Two of these side plates form the frame of a drive unit with two wheels, each driven by chain from its own motor.

Datum: the floor under the axle; y along the unit, z up.

- Axle: 20 mm, at z = 60.
- Cross plates: M6 screws at y = ±30.2, z = 50 and 94.
- Motor on the inner face: axis y = 84.3, z = 63; boss 34 mm across and 5 mm high; four M6 screws on a 94 mm circle, at 45°. It is 150 mm long behind its flange; the opposite cheek is 152 mm away. The chain pulls up to 660 N and needs adjusting.
- The other motor's hand brake release faces this plate at y = -84.3, z = 63.
- End shields: M4 screws at y = ±131, z = 39.5 and 86.5.
- Tray on top, at z = 109: M3 screws at y = -12 and 70.
- Keep 15 mm off the floor.
- 960 a year.

The motor decides the shape. With its boss it is 155 mm long, and there are 152 mm between the cheeks, so it can't go in sideways. I open the plate at one end into a fork 34.6 mm wide, and the motor slides in lengthwise.

Its four screw holes are slots that allow 1.5 mm each way, which sets the chain's tension. At the other end a 52 mm hole lets a hand reach the second motor's brake release.

Shields and tray are screwed into the plate's edges. In 8 mm plate an M4 thread keeps 2 mm of metal on each side, and no brackets are needed.

The plate is mild steel S235, 262 by 89 mm, with its lower edge 20 mm above the floor. It is laser cut, then tapped and zinc plated. Only the axle's seat is reamed, since it places the wheels.

The model, in CadQuery:

```python
"""Cheek. The motor slides into the fork at one end; its slots set the chain's tension."""

import math
import cadquery as cq

CLEARANCE = 20
PLATE = 8
SLAB = 12
CLEAR = {3: 3.4, 4: 4.5, 5: 5.5, 6: 6.6, 8: 9, 10: 11}  # ISO 273 clearance holes
WHEEL_D = 120
AXLE_Z = WHEEL_D / 2
AXLE_D = 20
CHEEK_HALF = 131
CHEEK_TOP = 109
CHAIN_CENTRES = 84.36  # gives 38 pitches
MOTOR_Z = 63
MOTOR_BOLTS = 94
MOTOR_BOSS = 34
MOTOR_Y = math.sqrt(CHAIN_CENTRES ** 2 - (MOTOR_Z - AXLE_Z) ** 2)
BUSH_LIP = 3
END_PLAY = 0.2
POST_FLAT = 21
CROSS_Y = POST_FLAT + BUSH_LIP + END_PLAY
CROSS_SCREW_Z = (50, 94)
SHIELD_SCREW_Z = (39.5, 86.5)
PAN_SCREW_Y = (-12, 70)
BOTH = (1, -1)

bolt = MOTOR_BOLTS / 2 * math.cos(math.radians(45))

cheek = (
    cq.Workplane("YZ")
    .moveTo(0, (CLEARANCE + CHEEK_TOP) / 2)
    .rect(2 * CHEEK_HALF, CHEEK_TOP - CLEARANCE)
    .extrude(PLATE)
    .edges("|X")
    .fillet(3)
    .pushPoints([(MOTOR_Y + 28, MOTOR_Z)])
    .slot2D(60 + MOTOR_BOSS + 0.6, MOTOR_BOSS + 0.6)
    .cutBlind(PLATE)
    .pushPoints([(MOTOR_Y + s * bolt, MOTOR_Z + t * bolt) for s in BOTH for t in BOTH])
    .slot2D(3 + CLEAR[6], CLEAR[6])
    .cutBlind(PLATE)
    .pushPoints([(-MOTOR_Y, MOTOR_Z)])
    .circle(26)  # a hand reaches the other motor's brake release
    .cutBlind(PLATE)
    .pushPoints([(0, AXLE_Z)])
    .circle(AXLE_D / 2)
    .cutBlind(PLATE)
    .pushPoints([(s * (CROSS_Y + SLAB / 2), z) for s in BOTH for z in CROSS_SCREW_Z])
    .circle(CLEAR[6] / 2)
    .cutBlind(PLATE)
)

cheek = cheek.cut(
    cq.Workplane("XY", origin=(PLATE / 2, 0, CHEEK_TOP))
    .pushPoints([(0, y) for y in PAN_SCREW_Y])
    .circle(3 / 2)
    .extrude(-10)
)
for s in BOTH:
    cheek = cheek.cut(
        cq.Workplane("XZ", origin=(PLATE / 2, s * CHEEK_HALF, 0))
        .pushPoints([(0, z) for z in SHIELD_SCREW_Z])
        .circle(4 / 2)
        .extrude(s * 11)
    )

result = cheek
```
